Needed: the top of a robot's left shin, where a push-pull link bends the knee. Ten a year.

Datum: middle of the knee axis; x outboard, y back, z up, in mm.

1. It turns on a fixed 20 mm shaft, in two drawn-cup needle bearings 26 across and 16 long, one near each end.
2. Shin plates lie against it at x = ±33. Each has M5 countersunk holes at (y, z) = (±11, −24) and (±21, −39), and 8 mm dowel holes at (±10, −37). Thigh plates stand at x = ±49.
3. The link is 16 thick, centred at x = −14.6, with 0.6 a side for shim and play. Its 15 mm pin sits at (−12.1, 48.5) and must be held on both sides.
4. The knee folds 135°. The folded link then points down and back, 54° below level, and comes within 18.9 of the axis.
5. Peak knee torque is 280 N m; the link force reaches 15 kN.
6. Bare to the touch.

Fifteen kilonewtons at the pin settles the upper half. The lug is a clevis with cheeks 12 and 9.8 mm thick round a 17.2 mm slot. Half the force on the thinner cheek's net section, (28 − 14.5) × 9.8 mm, gives 57 MPa. The pin bores are stepped, 15.5 and 14.5 mm, so the pin's tip passes the link's bush freely.

The slot has a wall parallel to the folded link, 17 mm from the axis. That clears the link and leaves 4 mm of metal over the bearing bore.

Below the 36 mm hub, two legs 15 mm thick meet the shin plates. The window between them saves weight. Two 8 mm dowels a side, 20 mm apart, take the torque: 280 / (2 × 0.02) = 7 kN each, or 139 MPa of shear in hardened pins.

It is milled from 7075-T6, with the bearing bore cut right through in one pass so both bearings line up, then tumbled and anodised.

CAD program (build123d, mm):

```python
"""Knee block left. The slot makes a clevis of the lug."""

import math
from collections import namedtuple
from build123d import *

LEFT, RIGHT = 1, -1
SIDES = {LEFT: "left", RIGHT: "right"}
SMALL_BORE = 12
END_PLAY = 0.1
PRESS = 0.03
DOWEL_PRESS = 0.01
PITCH = {2: 0.4, 2.5: 0.45, 3: 0.5, 4: 0.7, 5: 0.8, 6: 1, 8: 1.25, 10: 1.5}
Bearing = namedtuple("Bearing", "bore outer width")
NeedleBearing = namedtuple("NeedleBearing", "bore outer width needle needles wall")
NEEDLE_BEARINGS = {"HK1210": NeedleBearing(12, 16, 10, 1.5, 22, 0.5), "HK2016": NeedleBearing(20, 26, 16, 2, 26, 1)}
NEEDLE_SEAT = {name: size.outer - PRESS for name, size in NEEDLE_BEARINGS.items()}  # R7, for drawn cups in light metal
HEAD_SEAT = 15.5
TIP_SEAT = 14.5
KNEE_SHIM = 0.5
Motor = namedtuple("Motor", "outer stack overhang inner gap bore rim slots poles")
Bolts = namedtuple("Bolts", "circle m count start dowel dowel_angle")  # the dowels stand at that angle and at its mirror images


class LegDrive(namedtuple("LegDrive", "name motor bearing lip gear ring stages seat spigot flutes fixing mount output")):
    """A frameless motor behind a two-stage planetary reducer. With a negative lip, the output bearing stands out of the housing as its pilot."""

    outer = property(lambda s: s.motor.outer + 2 * LEG_WALL)
    open_nose = property(lambda s: s.lip < 0)
    pilot = property(lambda s: s.bearing.outer if s.open_nose else s.bearing.bore + 20)
    flange = property(lambda s: s.bearing.bore + 5)
    shoulder = property(lambda s: s.bearing.outer - 6)
    ratio = property(lambda s: math.prod(s.stages))
    room = property(lambda s: s.fixing.circle - 8)
    coil_room = property(lambda s: s.motor.outer - 2 * s.motor.rim + 1)
    first_room = property(lambda s: s.motor.bore - 16 if s.z_stage < s.z_wall - 1 else s.room)  # the first stage reaches into the rotor where that is long enough
    z_bearing = property(lambda s: -s.lip - s.bearing.width)
    z_carrier = property(lambda s: -s.lip - FLANGE_SEAT)
    z_ring = property(lambda s: s.z_bearing - BEARING_WALL * s.open_nose)
    z_wall = property(lambda s: s.z_ring - s.gear)
    z_stack = property(lambda s: s.z_wall - 1 - s.motor.overhang)
    z_hub = property(lambda s: s.z_stack - s.motor.stack - MAGNET_OVERHANG)
    z_board = property(lambda s: s.z_hub - (4 if s.motor.inner > LEG_BOARD_CIRCLE else 6))
    z_nut = property(lambda s: s.z_board + 7.5)
    z_nose = property(lambda s: s.z_nut + s.seat + 1)
    z_stage = property(lambda s: min(s.z_nose + 11.5, s.z_wall - 0.5))
    z_first = property(lambda s: s.z_stage + 3.5)
    z_second = property(lambda s: max(s.z_first + 4, s.z_wall + 2.5))
    z_cover = property(lambda s: s.z_board - 4.5)
    length = property(lambda s: COVER - s.z_cover)


LEG_WALL = 5
COVER = 2
MAGNET_OVERHANG = 2
FLANGE_SEAT = 3
BEARING_WALL = 6
ANKLE_DRIVE = LegDrive(
    "Ankle", Motor(70, 10, 5, 51, 0.6, 40, 2, 18, 20), Bearing(30, 55, 10), lip=4, gear=21.5, ring=67.5, stages=(8, 7), seat=6, spigot=9, flutes=0,
    fixing=Bolts(60, 3, 6, 30, 3, 75), mount=Bolts(66, 4, 6, 0, 3, 90), output=Bolts(22, 5, 4, 0, 4, 45),
)
LEG_BOARD_CIRCLE = 59
KNEE_CRANK = 50
KNEE_CRANK_LEAN = 14
LUG_T = 12
LUG_R = 14
CLEVIS_W = 39
LINK_T = 16
KNEE_HUB = 36
KNEE_SLOT = (17, -8)
KNEE_SLOT_LEAN = 36
KNEE_PIN_L = CLEVIS_W - LUG_T
CLEVIS_GAP = LINK_T + 2 * (KNEE_SHIM + END_PLAY)
SHIN_X, SHIN_T = ANKLE_DRIVE.length / 2, 6
BLOCK_SCREWS = [(-11, -24), (11, -24), (-21, -39), (21, -39)]
BLOCK_DOWELS, BLOCK_DOWEL, BLOCK_DOWEL_L = [(-10, -37), (10, -37)], 8, 16  # they carry the knee's torque into the shin plates
BLOCK_LEG, BLOCK_WINDOW = 15, -22
SUB = Mode.SUBTRACT
CENTRE = ((0, 0),)


def flank(x):
    """The plane (y, z) at x."""
    return Plane.YZ.offset(x)


def spot(on, at=(0, 0), way=1):
    """The plane at a point of another; way = -1 turns it over."""
    return Plane(on.from_local_coords(at), on.x_dir, on.z_dir * way)


def polar(radius, angle):
    return radius * math.cos(math.radians(angle)), radius * math.sin(math.radians(angle))


def outline(corners):
    """A polygon through (x, y, corner radius)."""
    bends = []
    for before, here, after in zip([corners[-1], *corners], corners, [*corners[1:], corners[0]]):
        p, radius = Vector(here[:2]), here[2]
        a, b = (Vector(before[:2]) - p).normalized(), (Vector(after[:2]) - p).normalized()
        half = math.acos(a.dot(b)) / 2
        reach = radius / math.tan(half)
        bends.append((p + a * reach, p + (a + b).normalized() * (radius / math.sin(half) - radius), p + b * reach) if radius else (p,))
    return through(bends)


def belt(wheels):
    """The outline that runs anticlockwise round circles (x, y, radius); a negative radius is a hollow."""
    normals = []
    for a, b in zip(wheels, [*wheels[1:], wheels[0]]):
        normals.append(math.degrees(math.atan2(b[1] - a[1], b[0] - a[0]) - math.acos((a[2] - b[2]) / math.dist(a[:2], b[:2]))))
    bends = []
    for (x, y, radius), first, last in zip(wheels, [normals[-1], *normals], normals):
        sweep_angle = (last - first) % 360 if radius > 0 else -((first - last) % 360)
        bends.append(tuple(Vector(x, y) + Vector(polar(radius, first + sweep_angle * f)) for f in ((0, 0.5, 1) if radius else (0,))))
    return through(bends)


def through(bends):
    """A sketch from corners and three-point arcs, joined by lines."""
    with BuildSketch() as sketch:
        with BuildLine():
            for bend, following in zip(bends, [*bends[1:], bends[0]]):
                if len(bend) == 3:
                    ThreePointArc(*bend)
                if (bend[-1] - following[0]).length > 1e-5:
                    Line(bend[-1], following[0])
        make_face()
    return sketch.sketch


def oblong(x0, x1, y0, y1, radius=0):
    return outline([(x0, y0, radius), (x1, y0, radius), (x1, y1, radius), (x0, y1, radius)])


def slab(on, sketch, start, end, mode=Mode.ADD):
    """Extrudes a sketch between two distances from a plane."""
    extrude(on.offset(start) * sketch, end - start, dir=on.z_dir, mode=mode)


def rod(on, d, start, end, spots=CENTRE, mode=Mode.ADD):
    with BuildSketch() as sketch:
        with Locations(*spots):
            Circle(d / 2)
    slab(on, sketch.sketch, start, end, mode)


def bore(on, d, start, end, spots=CENTRE):
    rod(on, d, start, end, spots, SUB)


def half_section(points, lead_in=0):
    """The sketch of a turned profile (diameter, z); its square outer corners get a lead-in."""
    points = [Vector(d / 2, z) for d, z in points]
    points = [p for p, q in zip(points, [*points[1:], points[0]]) if (p - q).length > 1e-6]
    sense = sum(p.cross(q).Z for p, q in zip(points, [*points[1:], points[0]]))
    corners = []
    for before, p, after in zip([points[-1], *points], points, [*points[1:], points[0]]):
        a, b = before - p, after - p
        drilled = p.X < SMALL_BORE / 2 and max(a.X, b.X) > 1e-6
        broken = lead_in and not drilled and b.cross(a).Z * sense > 0 and abs(a.dot(b)) < 1e-6 and min(a.length, b.length) > 3 * lead_in
        corners += [(p + a.normalized() * lead_in,), (p + b.normalized() * lead_in,)] if broken else [(p,)]
    return Plane.XZ * through(corners)


def stepped(z, *steps):
    """Profile points from z on: each step is (diameter, the z at which it ends)."""
    starts = [z, *(end for _, end in steps)]
    return [point for (d, end), start in zip(steps, starts) for point in ((d, start), (d, end))]


def drill(on, spots, points, way):
    """Sinks a hole of that profile at each spot; way = -1 enters from the plane's underside."""
    tool = Solid.revolve(half_section([(0, points[0][1]), *points, (0, points[-1][1])]).face(), 360, Axis.Z)
    add([tool.moved(spot(on, at, way).location) for at in spots], mode=SUB)


def tap(on, m, spots, engaged, way=1):
    """Blind threads for screws that enter so far."""
    drill(on, spots, stepped(0, (m, -engaged - 1.6 * PITCH[m]), (m - PITCH[m], -engaged - 3.2 * PITCH[m])), way)


def ream(on, d, spots, entered, way=1, short=0.1):
    """Blind holes for dowels that enter so far; the reamer stops short of the drill's point."""
    pilot, floor = round(d - 0.3, 1), -entered - 1.1
    drill(on, spots, [*stepped(0, (d, floor + short), (pilot, floor)), (0, floor - 0.3 * pilot)], way)


def handed(part, side):
    if side == LEFT:
        return part
    with BuildPart() as other:
        mirror(part, about=Plane.YZ)
    return other.part


KNEE_LUG = polar(KNEE_CRANK, 90 + KNEE_CRANK_LEAN)
LUG_FACE = spot(flank(-LUG_T / 2), KNEE_LUG, -1)


def pin_seats(on):
    """The bores for a knee pin; the plane is the inner face of the cheek under its head."""
    bore(on, HEAD_SEAT, -LUG_T, CLEVIS_GAP / 2)
    bore(on, TIP_SEAT, 0, KNEE_PIN_L)


def knee_block_blank():
    """The top of the shin: the hub on the knee shaft, the lug for the link, and two legs with a window between them."""
    hub = KNEE_HUB / 2
    with BuildPart() as block:
        slab(Plane.YZ, belt([(0, 0, hub), *((*at, 7) for at in BLOCK_SCREWS[2:])]), -SHIN_X, SHIN_X)
        slab(flank(LUG_T / 2), belt([(0, 0, hub), (*KNEE_LUG, LUG_R), (*BLOCK_SCREWS[2], 7)]), 0, -CLEVIS_W)
        slab(Plane.XZ, oblong(BLOCK_LEG - SHIN_X, SHIN_X - BLOCK_LEG, -70, BLOCK_WINDOW, 7.2), -60, 60, SUB)
        bore(Plane.YZ, NEEDLE_SEAT["HK2016"], -SHIN_X, SHIN_X)
        pin_seats(LUG_FACE)
        for s in SIDES:
            tap(flank(s * SHIN_X), 5, BLOCK_SCREWS, 10, s)
            ream(flank(s * SHIN_X), BLOCK_DOWEL - DOWEL_PRESS, BLOCK_DOWELS, BLOCK_DOWEL_L - SHIN_T, s, short=0.6)
    return block.part


side = LEFT

over, (wall, floor) = KNEE_HUB / 2 + 0.5, KNEE_SLOT
slot = outline([(-60, over, 0), (wall, over, 0), (wall, floor, 0), (60, floor, 0), (60, 80, 0), (-60, 80, 0)])
with BuildPart() as block:
    add(knee_block_blank())
    slab(flank(-LUG_T / 2), Rot(0, 0, KNEE_SLOT_LEAN) * slot, 0, -CLEVIS_GAP, SUB)

result = handed(block.part, side)
```
